Swinging plate that joins a strap button to the arm of a spur. All sizes are from the hinge axis, with the plate upright.

- It turns on a fixed 4 mm bar and must not come off it.
- It stands in a notch 17.5 mm wide, whose floor is 4.6 mm below the axis. The arm's outer face is 2.26 mm toward the boot, its inner face 5.76 mm. The plate must stay short of the inner face.
- The button sits 18 mm above the axis, its shoulder 2.15 mm toward the boot. It has a 5 mm tenon that is spread from behind and must end flush.
- The strap pulls upward with 150 N, 3.5 mm outside the shoulder.
- It is handled daily, in sweat and rain.
- 24,000 a year.

One strip of 2 mm stainless 304 makes both plate and hinge: its foot is curled outward into a barrel in a progressive die. The curl turns through 295 degrees and ends about 0.4 mm from the plate, so the 4 mm bar can't escape. The bore is 4.3 mm. The barrel's outer radius of 4.15 mm clears the notch's floor by 0.45 mm, and the plate's back stays 1.6 mm short of the arm's inner face.

At 16 mm wide it has 1.5 mm to spare in the notch. The pull acts 4.5 mm from the middle of the plate. Across the countersink that makes about 150 × 4.5 / ((16 − 7) × 2² / 6) = 113 MPa, a little over half of yield.

The 5.2 mm hole is countersunk to 7 mm on the boot side, so the spread tenon ends flush. The arched top stands 26 mm above the axis and leaves 4.5 mm of metal over the countersink. Its edges are rounded to 0.4 mm for the hand.

CAD program (CadQuery, mm):

```python
"""Hanger. The barrel's axis is x; it curls toward +z, the button's side."""

import math

import cadquery as cq

TUMBLED_R = 0.4  # on the edges of the plate and of the barrel's ends
WIRE_D = 4
HANGER_W = 16
HANGER_T = 2
HANGER_H = 26  # above the bar's axis
ARCH_R = 20
CORNER_R = 2.5
BARREL_BORE = WIRE_D + 0.3
CURL = 295
BUTTON_AT = 18
TENON_D = 5  # before it is peened
TENON_HOLE = TENON_D + 0.2
SINK_D = 7  # the tenon is peened flush into this countersink
PLATE_BACK = BARREL_BORE / 2 + HANGER_T  # from the bar's axis to the hanger's inner face


def flat_plate():
    """The hanger's flat part, from the start of its curl up."""
    corner_y = HANGER_H - ARCH_R + math.sqrt(ARCH_R**2 - (HANGER_W / 2) ** 2)
    return (
        cq.Workplane("XY", origin=(0, 0, -PLATE_BACK))
        .moveTo(-HANGER_W / 2, 0)
        .lineTo(HANGER_W / 2, 0)
        .lineTo(HANGER_W / 2, corner_y)
        .threePointArc((0, HANGER_H), (-HANGER_W / 2, corner_y))
        .close()
        .extrude(HANGER_T)
        .edges("|Z")
        .edges(">Y")
        .fillet(CORNER_R)
        .faces("|Z")
        .edges("not <Y")
        .fillet(TUMBLED_R)
    )


section = (
    cq.Sketch()
    .push([(0, HANGER_T / 2 - PLATE_BACK)])
    .rect(HANGER_W, HANGER_T)
    .reset()
    .vertices()
    .fillet(TUMBLED_R)
)
barrel = cq.Workplane("XZ").placeSketch(section).revolve(CURL, (0, 0, 0), (-1, 0, 0))

hanger = (
    flat_plate()
    .union(barrel)
    .faces("<Z")
    .workplane(origin=(0, BUTTON_AT, -PLATE_BACK))
    .cskHole(TENON_HOLE, SINK_D, 90)
)

result = hanger
```
